Insulating body of a male solar connector, 1500 V DC, pushed home by hand. Distances run back from its front face, in mm.

- Socket half: mouth Ø9.7 × 5, bore Ø8.1 to 23, before draft.
- Its two side hooks: channels at the face 4 wide, 12.1 apart inside, 16.4 outside; catches at 7; 80 N pull.
- Contact, inserted from the rear: spring sleeve Ø4.84 with six barbs, ends 1.36 × 0.2, opening to Ø6. They stop at 30.8 against 80 N rearward. A 30° bead, Ø5 at 34.5 and Ø5.7 behind, limits forward play to 0.5.
- Rear end at 53.5: receives a seal flange Ø10.3, front at 49.7, and a ring with six keys 1.5 wide and long, reaching Ø12.
- Nut: Tr14 × 1.5, Ø18.4, advancing to 43 at 1.5 N·m.
- Outdoors 25 years, V-0; 2,000,000 yearly.

The body must insulate, carry a thread and hold fine ledges, at a volume that pays for a mould with slides. It is injection moulded in PA6 V0.

The bores step down from both ends to a Ø5 guide, so two end cores can form them. In front of the guide the bore opens to Ø6.2. That leaves a 0.6 mm ledge for the barbs: 80 / (6 × 1.36 × 0.2) = 49 MPa, which needs a push-out test when hot and damp. Behind the guide a 28° cone stops the bead after 0.36 mm.

Each hook catches behind a bar 0.7 mm thick and 5 mm long. The two bars offer 3.9 mm² within their grooves, so 80 N gives 20 MPa.

The grip narrows to 14.5 mm behind an 18.8 mm head, which gives the hand a shoulder to push. Pockets leave ribs and fins about 1.4 mm thick, since a solid grip would sink in moulding. Six slots 1.7 mm wide in the spigot's nose take the keys.

The model, in FreeCAD:

```python
"""Body, along x: the collar's rear face is at x = 0, the front face at x = 41."""

import FreeCAD as App
import Part
from FreeCAD import Vector
from math import atan2, ceil, cos, radians, sin, tan

DRAFT, BORE_DRAFT = 1, tan(radians(0.5))
FACE, HEAD_R, HEAD_AT = 41, 9.4, 26
COLLAR_R, COLLAR_L = 9.2, 1.8
WAIST_AT = 15.5
WAIST = [(9, 8), (WAIST_AT, 7.25), (22, 8.3)]  # place and radius
CORE_R, CORE_ROOT_R, BLEND_L = 5.6, 6.3, 0.8
RIB_W, FIN_TOP, GROOVE_W = 1.3, 2.8, 2.7
POCKET_FROM, POCKET_TO, POCKET_Y = 27.4, 33.9, 3.1
SMALL_POCKET_FROM, SMALL_POCKET_L, SMALL_POCKET_Y, SMALL_POCKET_W = 35.9, 3.4, 4.6, 3.9
CORING_W, CORING_R, CORING_H = 7, 6.3, 1.6
SLEEVE_R, MOUTH_R, MOUTH_L, BORE_R, BORE_L = 6, 4.85, 5, 4.05, 23  # PV male face
LATCH_W, LATCH_Y, CATCH_AT = 4, 8.2, 34  # channel and catch for the mate's hooks
BAR_L, BAR_Y = 5, 8.9  # the catch bar, sunk in the side groove
LEDGE_AT, BARB_ROOM_R = 10.2, 3.1  # the ring's barbs spring out in front of the guide
GUIDE_R, GUIDE_PLAY, FUNNEL = 2.5, 0.08, tan(radians(30))
CHAMBER_R, SEAT_R, SEAT_L = 3.8, 5.15, 3.8
THREAD_D, PITCH, RUN_OUT = 14, 1.5, 0.9
THREAD_DEPTH, FLANK = 0.9, 15  # Tr14 x 1.5 to ISO 2904
SPIGOT_L, NOSE_R, LEAD_IN = 12.5, 6.05, 0.6
KEYS, KEY_W, KEY_L, KEY_PLAY = 6, 1.5, 1.5, 0.2  # keep the claw ring from turning
RING_T = 0.2
RING_BEND_R = 0.8
RING_L = 10.6
RING_BAND = 0.9
BARB_L = 5.9
BARB_ANGLE = 6.5
BARB_REACH = (RING_BEND_R + RING_T) * sin(radians(BARB_ANGLE)) + BARB_L * cos(radians(BARB_ANGLE))
RING_AT = LEDGE_AT + BARB_REACH + RING_BAND - RING_L
STOP_R = 2.85
END_PLAY = 0.35  # lets the barbs click out
GUIDE_AT = RING_AT + END_PLAY

ORIGIN, X_AXIS, Y_AXIS, Z_AXIS = Vector(0, 0, 0), Vector(1, 0, 0), Vector(0, 1, 0), Vector(0, 0, 1)


def polygon(*points):
    """A closed polygon in XY."""
    return Part.makePolygon([Vector(*p) for p in points + points[:1]])


def rectangle(x, y, length, width):
    """A rectangle in XY, from its low corner."""
    return polygon((x, y), (x + length, y), (x + length, y + width), (x, y + width))


def rounded_rectangle(x, y, length, width, radius):
    """A rectangle in XY with round corners, from its low corner."""
    left, right, low, high = x + radius, x + length - radius, y + radius, y + width - radius
    arcs = [Part.makeCircle(radius, Vector(cx, cy, 0), Z_AXIS, angle, angle + 90)
            for cx, cy, angle in ((left, low, 180), (right, low, 270), (right, high, 0), (left, high, 90))]
    lines = [Part.makeLine(a.Vertexes[-1].Point, b.Vertexes[0].Point) for a, b in zip(arcs, arcs[1:] + arcs[:1])]
    return Part.Wire([edge for pair in zip(arcs, lines) for edge in pair])


def ring_sector(width, inner, outer):
    """The upper piece of a ring in XY, cut to a width."""
    x = width / 2
    y_in, y_out = (inner**2 - x**2) ** 0.5, (outer**2 - x**2) ** 0.5
    a, b, c, d = Vector(x, y_out, 0), Vector(-x, y_out, 0), Vector(-x, y_in, 0), Vector(x, y_in, 0)
    return Part.Wire([Part.Arc(a, Vector(0, outer, 0), b).toShape(), Part.makeLine(b, c),
                      Part.Arc(c, Vector(0, inner, 0), d).toShape(), Part.makeLine(d, a)])


def tangent_arc(start, end, tangent):
    """An arc from start to end that sets off along the tangent, a unit vector."""
    chord = end - start
    length = chord.Length
    middle = start + (tangent * length + chord) * (length / (2 * (length + tangent.dot(chord))))
    return Part.Arc(start, middle, end).toShape()


def drafted(profile, start, end, draft):
    """A profile in XY extruded from one height to another, narrowing by the draft angle."""
    near = profile.translated(Vector(0, 0, start))
    far = profile.makeOffset2D(-abs(end - start) * tan(radians(draft)), 2)
    far.translate(Vector(0, 0, end))
    return Part.makeLoft([near, far], True, True)


def along_x(shape):
    """Turn a shape from z to x, with its x along y."""
    return shape.rotated(ORIGIN, Vector(1, 1, 1), 120)


def thread_groove():
    """One right-hand turn of the gland thread's groove, about z: half a pitch wide at the pitch diameter."""
    root, pitch_r, out = THREAD_D / 2 - THREAD_DEPTH, THREAD_D / 2 - PITCH / 4, THREAD_D / 2 + 0.1
    narrow, wide = (PITCH / 4 + (r - pitch_r) * tan(radians(FLANK)) for r in (root, out))
    path = Part.makeHelix(PITCH, PITCH, root)
    profile = polygon((root, 0, narrow), (out, 0, wide), (out, 0, -wide), (root, 0, -narrow))
    return path.makePipeShell([profile], True, True)


def face_slots():
    """The latch channels beside the mouth, and the coring slots above and below it."""
    inside = SLEEVE_R + 0.05
    slots = [drafted(rectangle(inside, -LATCH_W / 2, LATCH_Y - inside, LATCH_W), FACE, CATCH_AT - 0.1, 0.6)]
    for width, start, end, step in ((CORING_W, FACE, SMALL_POCKET_FROM, 0), (2 * POCKET_Y - 2, SMALL_POCKET_FROM, POCKET_FROM, 0.1)):
        slots.append(drafted(ring_sector(width, CORING_R + step, CORING_R + CORING_H - step), start, end, 0.6))
    slots += [s.rotated(ORIGIN, Z_AXIS, 180) for s in slots]
    return along_x(slots[0].multiFuse(slots[1:]))


def passage():
    """From the face: mouth, bore, barb room, guide, stop cone, funnel, crimp chamber, seal seat and keyways."""
    step, floor, seat = FACE - MOUTH_L, FACE - BORE_L, SEAT_L - SPIGOT_L
    land = STOP_R + GUIDE_PLAY
    land_at = GUIDE_AT - (land - GUIDE_R) / FUNNEL
    chamber_at = land_at - 1 - (CHAMBER_R - land) / FUNNEL
    outline = polygon((FACE, 0), (FACE, MOUTH_R + 0.25), (FACE - 0.4, MOUTH_R + MOUTH_L * BORE_DRAFT), (step, MOUTH_R),
                      (step, BORE_R + (step - floor) * BORE_DRAFT), (floor, BORE_R),
                      (floor, BARB_ROOM_R + (floor - LEDGE_AT) * BORE_DRAFT), (LEDGE_AT, BARB_ROOM_R),
                      (LEDGE_AT, GUIDE_R), (GUIDE_AT, GUIDE_R + 0.03), (land_at, land), (land_at - 1, land + 0.01),
                      (chamber_at, CHAMBER_R), (seat, CHAMBER_R + (chamber_at - seat) * BORE_DRAFT), (seat, SEAT_R),
                      (-SPIGOT_L, SEAT_R + 0.07), (-SPIGOT_L, 0))
    room = Part.Face(outline).revolve(ORIGIN, X_AXIS, 360)
    width = KEY_W + KEY_PLAY
    key = along_x(drafted(rectangle(NOSE_R - 1.5, -width / 2, 3, width), -SPIGOT_L, KEY_L - SPIGOT_L, DRAFT))
    keys = [key.rotated(ORIGIN, X_AXIS, 90 + i * 360 / KEYS) for i in range(KEYS)]
    return room.multiFuse(keys).removeSplitter()


# Collar, waisted grip and head
outline = Part.makePolygon([Vector(*p) for p in (
    (COLLAR_L, COLLAR_R), (0.1, COLLAR_R), (0, THREAD_D / 2), (0, 0), (FACE, 0), (FACE, HEAD_R), (HEAD_AT + 1, HEAD_R))])
waist = Part.BSplineCurve()
waist.interpolate(Points=[Vector(*p) for p in [(COLLAR_L, COLLAR_R), *WAIST, (HEAD_AT + 1, HEAD_R)]],
                  InitialTangent=Vector(1, -0.16, 0), FinalTangent=Vector(1, 0.05, 0))
body = Part.Face(Part.Wire(outline.Edges + [waist.toShape()])).revolve(ORIGIN, X_AXIS, 360)
body = body.makeFillet(0.4, [e for e in body.Edges if abs(e.CenterOfMass.x - 0.1) < 0.01])

# Pockets above and below leave the ribs, fins and bridges
pockets = [drafted(profile, FIN_TOP, FIN_TOP + HEAD_R, -DRAFT) for profile in (
    rounded_rectangle(COLLAR_L + 0.1, RIB_W / 2 + 0.1, HEAD_AT - COLLAR_L - 0.1, 10, 0.5),
    polygon((POCKET_FROM, POCKET_Y), (POCKET_TO + 0.6, POCKET_Y), (POCKET_TO, 5), (POCKET_TO, 10), (POCKET_FROM, 10)),
    rounded_rectangle(SMALL_POCKET_FROM, SMALL_POCKET_Y, SMALL_POCKET_L, SMALL_POCKET_W, 0.6))]
pockets[0] = pockets[0].makeFillet(0.4, [e for e in pockets[0].Edges if e.CenterOfMass.z < FIN_TOP + 0.01])
pockets += [p.mirror(ORIGIN, Y_AXIS) for p in pockets]
pockets += [p.mirror(ORIGIN, Z_AXIS) for p in pockets]
body = body.cut(pockets)

# Side grooves, which run shallow over the catch bars, and the windows into which the mate's hooks spring
for side in (90, -90):
    for start, end, width, floor in ((COLLAR_L, POCKET_FROM + 1, GROOVE_W, MOUTH_R), (POCKET_FROM, CATCH_AT, LATCH_W, MOUTH_R),
                                     (CATCH_AT - 1, FACE + 1, GROOVE_W, BAR_Y), (CATCH_AT + BAR_L, FACE + 1, GROOVE_W, MOUTH_R)):
        profile = rectangle(start, -(width + 0.1) / 2, end - start, width + 0.1)
        body = body.cut(drafted(profile, HEAD_R, floor, DRAFT).rotated(ORIGIN, X_AXIS, side))

# Spigot, core and sleeve
rest = [Vector(*p) for p in (
    (COLLAR_L - 0.2, THREAD_D / 2), (KEY_L + LEAD_IN - SPIGOT_L, THREAD_D / 2),
    (KEY_L + 0.1 - SPIGOT_L, NOSE_R), (-SPIGOT_L, NOSE_R), (-SPIGOT_L, 0), (FACE, 0), (FACE, SLEEVE_R),
    (POCKET_FROM - 0.3, SLEEVE_R), (HEAD_AT + 0.3, CORE_R), (WAIST_AT, CORE_R))]
core_end = Vector(COLLAR_L + BLEND_L, CORE_ROOT_R, 0)
core = tangent_arc(rest[-1], core_end, Vector(-1, 0, 0))
lean = 2 * atan2(CORE_ROOT_R - CORE_R, WAIST_AT - core_end.x)  # slope at the end of the core's arc
blend = tangent_arc(core_end, rest[0], Vector(-cos(lean), sin(lean), 0))
inner = Part.Face(Part.Wire(Part.makePolygon(rest).Edges + [core, blend])).revolve(ORIGIN, X_AXIS, 360)
body = body.fuse(inner).removeSplitter()

body = body.cut([face_slots(), passage()])

# Gland thread
groove = thread_groove()
for turn in range(1, ceil((SPIGOT_L - KEY_L) / PITCH) + 1):
    body = body.cut(along_x(groove.translated(Vector(0, 0, -RUN_OUT - turn * PITCH))))

result = body
Part.show(result)
```
